Wanted: the plug-in end of a drone's removable arm, 1,800 a year. The arm is a thin tube with motor leads inside, and a loose union nut pulls it to the hull. Datum: z = 0 at the hull stub's end, positive outward; 0° is up, and angles run anticlockwise seen from the arm's outer end.

- Hull socket: bore 40 from z = -7.5 to its end face at z = 18, which the arm is pulled against.
- Two 3 mm pins stand 1.85 into that bore at z = -2, at 90 and 180°. They keep the motor upright.
- Arm tube: bore 36.8, starting at z = 21.15, with four 2.7 holes at z = 42, every 90° from 0°.
- Union nut: goes on from the tube's side before the tube is fitted. Its thread clears 43.3; its lip, of bore 38.5, pulls at z = 21.
- A foam disc, 38.5 across and 8 thick, holds the lead plug with its outer face at z = 10, and takes 45 N outward when plugged. It is glued to the sleeve and to the plug, which shuts the tube against water and holds the disc when the plug is pulled apart.
- A 22 x 9 connector passes right through.
- Thrust of 46 N acts at z = 289.
- No water may enter at the socket.

Thrust bends the joint with 46 x 0.289 = 13.3 N m, so a long, close pilot matters more than the nut's pull. I turn the sleeve from 6061-T6, mill its slots and pockets, and anodise it.

The pilot is 39.92 across and 25 long, a running fit with room for the coating. A groove of 37.6 takes a 37 x 1.5 O-ring, squeezed by a fifth. Two slots of 3.1 run in from the end and pass the pins. As these are 90° apart, the arm enters one way up.

The flange is 43 across, so it passes inside the nut's thread yet catches its lip. The shank is 36.3, with 0.25 mm of glue around it. Its wall is 1 mm and sees about 13 MPa at the flange.

Inside the pilot a bore of 37.5 grips the foam disc, and its shoulder at z = 10 takes the plugging force. The far end is thickened to a bore of 28.5 for four M2.5 screws and milled away between them.

CAD program (FreeCAD, mm):

```python
"""Arm sleeve."""

import math
import FreeCAD as App
import Part
from FreeCAD import Vector

WALL = 0.6
SLEEVE_GAP = 0.25
TUBE_R = 19
SPIGOT_Z = 18
SOCKET_D = 40
PILOT_D, PILOT_Z, PILOT_BORE, PILOT_SEAT_Z = SOCKET_D - 0.08, -7, 35, 10  # running fit in the socket, with room for the coats
FLANGE_D, FLANGE_Z = 43, 21
SHANK_D, SHANK_Z, SHANK_BORE = 2 * (TUBE_R - WALL - SLEEVE_GAP), 46, 34.3
BOSS_BORE, BOSS_Z = 28.5, 39  # a thick end for the screws
SCREW_LUG_W, POCKET_W = 5.5, 6.4  # the sleeves' thick ends are milled away between the screws
CARRIER_SEAT_D = 37.5
GROOVE_D = 37.6
GROOVE_Z = 12
GROOVE_W = 2
KEY_ANGLES = (90, 180)
KEY_SLOT_W, KEY_SLOT_Z = 3.1, -1
ARM_SCREW_Z = 42
SLEEVE_SCREW_D = 2.5
SCREW_ANGLES = (0, 90, 180, 270)
LEAD_IN = 0.5


def radial_seat(radius, z, angle):
    """A place on a round wall about z, with its own z pointing outward."""
    turn = App.Placement(Vector(0, 0, 0), App.Rotation(Vector(0, 0, 1), angle))
    return turn * App.Placement(Vector(radius, 0, z), App.Rotation(Vector(0, 1, 0), 90))


def between_screws(bore):
    """Four pockets that open a sleeve's thick end to that bore, and leave a lug for each screw."""
    radius = (bore - POCKET_W) / 2
    start = math.asin((SCREW_LUG_W + POCKET_W) / 2 / radius)
    end = 2 * math.pi / len(SCREW_ANGLES) - start
    r = POCKET_W / 2

    def polar(distance, angle):
        return Vector(distance * math.cos(angle), distance * math.sin(angle), 0)

    middle = (start + end) / 2
    outer, inner = radius + r, radius - r
    start_tip = polar(radius, start) + polar(r, start - math.pi / 2)
    end_tip = polar(radius, end) + polar(r, end + math.pi / 2)
    pocket = Part.Face(Part.Wire([
        Part.Arc(polar(outer, start), polar(outer, middle), polar(outer, end)).toShape(),
        Part.Arc(polar(outer, end), end_tip, polar(inner, end)).toShape(),
        Part.Arc(polar(inner, end), polar(inner, middle), polar(inner, start)).toShape(),
        Part.Arc(polar(inner, start), start_tip, polar(outer, start)).toShape()]))
    return [pocket.rotated(Vector(0, 0, 0), Vector(0, 0, 1), a) for a in SCREW_ANGLES]


pockets = between_screws(SHANK_BORE)

points = [Vector(d / 2, 0, z) for d, z in [
    (CARRIER_SEAT_D + LEAD_IN, PILOT_Z), (PILOT_D - 2 * LEAD_IN, PILOT_Z), (PILOT_D, PILOT_Z + 2 * LEAD_IN),
    (PILOT_D, GROOVE_Z), (GROOVE_D, GROOVE_Z), (GROOVE_D, GROOVE_Z + GROOVE_W), (PILOT_D, GROOVE_Z + GROOVE_W),
    (PILOT_D, SPIGOT_Z), (FLANGE_D, SPIGOT_Z), (FLANGE_D, FLANGE_Z), (SHANK_D, FLANGE_Z),
    (SHANK_D, SHANK_Z - LEAD_IN), (SHANK_D - 2 * LEAD_IN, SHANK_Z), (BOSS_BORE, SHANK_Z), (BOSS_BORE, BOSS_Z),
    (SHANK_BORE, BOSS_Z), (SHANK_BORE, SPIGOT_Z), (PILOT_BORE, SPIGOT_Z), (PILOT_BORE, PILOT_SEAT_Z),
    (CARRIER_SEAT_D, PILOT_SEAT_Z), (CARRIER_SEAT_D, PILOT_Z + LEAD_IN)]]
profile = Part.Face(Part.makePolygon(points + points[:1]))
part = profile.revolve(Vector(0, 0, 0), Vector(0, 0, 1), 360)

part = part.cut([p.translated(Vector(0, 0, BOSS_Z)).extrude(Vector(0, 0, SHANK_Z - BOSS_Z))
                 for p in pockets]).removeSplitter()

screw = Part.makeCylinder(SLEEVE_SCREW_D / 2, 10, Vector(0, 0, -5))
part = part.cut([screw.transformed(radial_seat(SHANK_D / 2, ARM_SCREW_Z, a).toMatrix())
                 for a in SCREW_ANGLES]).removeSplitter()

# key slot, open at the pilot's end; its own -x points up the sleeve
top = PILOT_Z - KEY_SLOT_Z
half = KEY_SLOT_W / 2
key_slot = Part.Face(Part.Wire([
    Part.LineSegment(Vector(1, -half, 0), Vector(top, -half, 0)).toShape(),
    Part.Arc(Vector(top, -half, 0), Vector(top - half, 0, 0), Vector(top, half, 0)).toShape(),
    Part.LineSegment(Vector(top, half, 0), Vector(1, half, 0)).toShape(),
    Part.LineSegment(Vector(1, half, 0), Vector(1, -half, 0)).toShape()])).extrude(Vector(0, 0, -4))
part = part.cut([key_slot.transformed(radial_seat(PILOT_D / 2, PILOT_Z, a).toMatrix())
                 for a in KEY_ANGLES]).removeSplitter()

result = part
Part.show(result)
```
